An inspection robot carries its camera arm on a column at the tail. Two of these supports, side by side, hold the column's sloping foot above the chassis deck. Datum: the deck's top at the rear screw.

- Below: a 6 mm deck, with M6 screws from underneath at 0 and 100 mm forward.
- Above: the foot has two level seats, 65 mm up at 0 and 140 mm up at 100 mm forward. An M6 screw comes down through each and reaches 15 mm past the seat.
- All four seats of the pair are screwed down together and must all bear: each height within ±0.02 mm.
- Worst load on one support: 0.35 kN up at the rear seat with 0.43 kN down at the front one.
- Room: 10 mm to either side of the screws' plane, but only 7 mm on the outer side beside the rear leg, where a stay of the rear guard stands on the deck. Cables pass on the inner side.
- Indoor use. 160 a year.

The load is small: 0.35 kN on a leg of 34 × 12 mm is about 1 MPa. What matters is that the four seats agree in height. I mill the support from one 6061 plate and finish both seats in the same pass, so no joint or second clamping comes between them.

The plate is 12 mm thick, which leaves 3 mm beside each M6 thread. It reaches 6 mm to each side of the screws' plane, and so passes the guard's stay by 1 mm. The threads are 17 mm deep from above, for the 15 mm of screw, and 16 mm from below.

In side view it is a frame. An upright leg stands under each seat, directly in line with its screws, and a sloping member and a 14 mm foot strip join the legs. The window between them takes out metal that carries little. Its corners have an 8 mm radius, so a stout cutter can clear it. Black anodising finishes it.

CAD program (CadQuery, mm):

```python
"""Pedestal. y (forward) and z (up) are the robot's, x counts from the screws' plane. The deck's top at the rear screw lies at (0, -322, 290)."""

import cadquery as cq

DOWN = (0, 0, -1)
PITCH = {3: 0.5, 4: 0.7, 5: 0.8, 6: 1}
DECK_Z = 290
FOOT_SEATS = [(-322, 355), (-222, 430)]  # y and z where the foot stands on the pedestals
PEDESTAL_T = 12

(rear, low), (front, high) = FOOT_SEATS

window = (
    cq.Workplane("YZ")
    .polyline([(rear + 18, DECK_Z + 14), (front - 16, DECK_Z + 14), (front - 16, high - 28), (rear + 18, low - 18)])
    .close()
    .extrude(PEDESTAL_T, both=True)
    .edges("|X")
    .fillet(8)
)

pedestal = (
    cq.Workplane("YZ")
    .polyline([(rear - 16, DECK_Z), (front + 16, DECK_Z), (front + 16, high), (front - 12, high), (rear + 14, low), (rear - 16, low)])
    .close()
    .extrude(PEDESTAL_T / 2, both=True)
    .edges("|X")
    .edges(cq.selectors.NearestToPointSelector((0, rear + 14, low)))
    .fillet(8.5)
    .cut(window)
)

# M6 threads at full diameter, with the tap drill running 3 pitches deeper
drill = 6 - PITCH[6]
pedestal = (
    pedestal.copyWorkplane(cq.Workplane("XY"))
    .pushPoints([(0, y, z) for y, z in FOOT_SEATS])
    .cboreHole(drill, 6, 17, 17 + 3 * PITCH[6])
)
pedestal = (
    pedestal.copyWorkplane(cq.Workplane(cq.Plane((0, 0, DECK_Z), (1, 0, 0), DOWN)))
    .pushPoints([(0, -y) for y, _ in FOOT_SEATS])  # this plane's y points backward
    .cboreHole(drill, 6, 16, 16 + 3 * PITCH[6])
)

result = pedestal
```
